This wall closes the front of a mower's electrical box, 790 mm wide, and passes the cables that leave forward. Heights are from the box's floor, sideways distances from the middle. Four M20 glands sit at 17 mm to each side, 55.5 and 103.5 mm up. Two M25 glands sit at 190 mm to each side, 208.5 mm up, and a 6.35 mm aerial connector in the middle at 198.5 mm. Two lid hinges, centred at 240 mm to each side, take pairs of M5 screws 28 mm apart at 222.5 mm. The lid's foam seal lies about 240 mm up. The box must reach IP44, and 400 are built a year.

All the work here is holes in the right places, so the wall is one flat blank of 1.5 mm DC01, laser cut in one go. It measures 790 × 240 mm, with its top edge at the seal. Welding to the floor and end walls stiffens it and closes the joints, so it needs no flanges of its own.

The gland holes are 20.4 and 25.4 mm, which lets the threads through and leaves the glands' seals a flat face all round. The aerial's hole is 6.5 mm.

A thread cut in 1.5 mm sheet would give an M5 screw less than two turns. The four hinge holes are therefore 6.35 mm, for clinch nuts pressed in from inside; the hinge screws then go in from outside with the lid in place.

The wall is powder coated with the box.

The part in OpenSCAD (millimetres):

```openscad
// Box front wall, placed as on the mower: z = 0 is the ground, and the box's floor, from which the brief counts heights, is at z = 356.5.
// The outer face is at x = 378 and looks to -x.

$fn = 96;

SIDES = [-1, 1];  // left, right
FRAME_Z = 355;
SHEET_T = 1.5;
BOX_X = [378, 543];
BOX_Y = 395;
LID_SLOPE = 15;
LID_Z = 603;
RIM_GAP = 5.5;
HINGE_Y = 240;
HINGE_SCREW_Y = 14;
HINGE_WALL_SCREW_Z = 579;
GLAND_D = 20;
MOTOR_GLAND_D = 25;
MOTOR_GLAND = [190, 565];
DECK_GLAND_Y = 17;
DECK_GLAND_Z = [412, 460];
GLANDS = [for (z = DECK_GLAND_Z, s = SIDES) [s * DECK_GLAND_Y, z]];
MOTOR_GLANDS = [for (s = SIDES) [s * MOTOR_GLAND[0], MOTOR_GLAND[1]]];
AERIAL_Z = 555;

// Circles of diameter d at points.
module rounds(d, points) {
    for (p = points)
        translate(p) circle(d = d);
}

// The height of the box's rim, which lies RIM_GAP under the lid's top.
function rim_z(x) = LID_Z - RIM_GAP / cos(LID_SLOPE) - (x - BOX_X[0]) * tan(LID_SLOPE);

HINGE_SCREWS_Y = [for (s = SIDES, d = SIDES) s * HINGE_Y + d * HINGE_SCREW_Y];
CLINCH_HOLE_D = 6.35;

z0 = FRAME_Z + SHEET_T;
z1 = rim_z(BOX_X[0] + SHEET_T);

translate([BOX_X[0], 0, 0])
    rotate([90, 0, 90])
        linear_extrude(height = SHEET_T)
            difference() {
                translate([-BOX_Y, z0]) square([2 * BOX_Y, z1 - z0]);
                rounds(GLAND_D + 0.4, GLANDS);
                rounds(MOTOR_GLAND_D + 0.4, MOTOR_GLANDS);
                rounds(6.5, [[0, AERIAL_Z]]);
                rounds(CLINCH_HOLE_D, [for (y = HINGE_SCREWS_Y) [y, HINGE_WALL_SCREW_Z]]);
            }
```
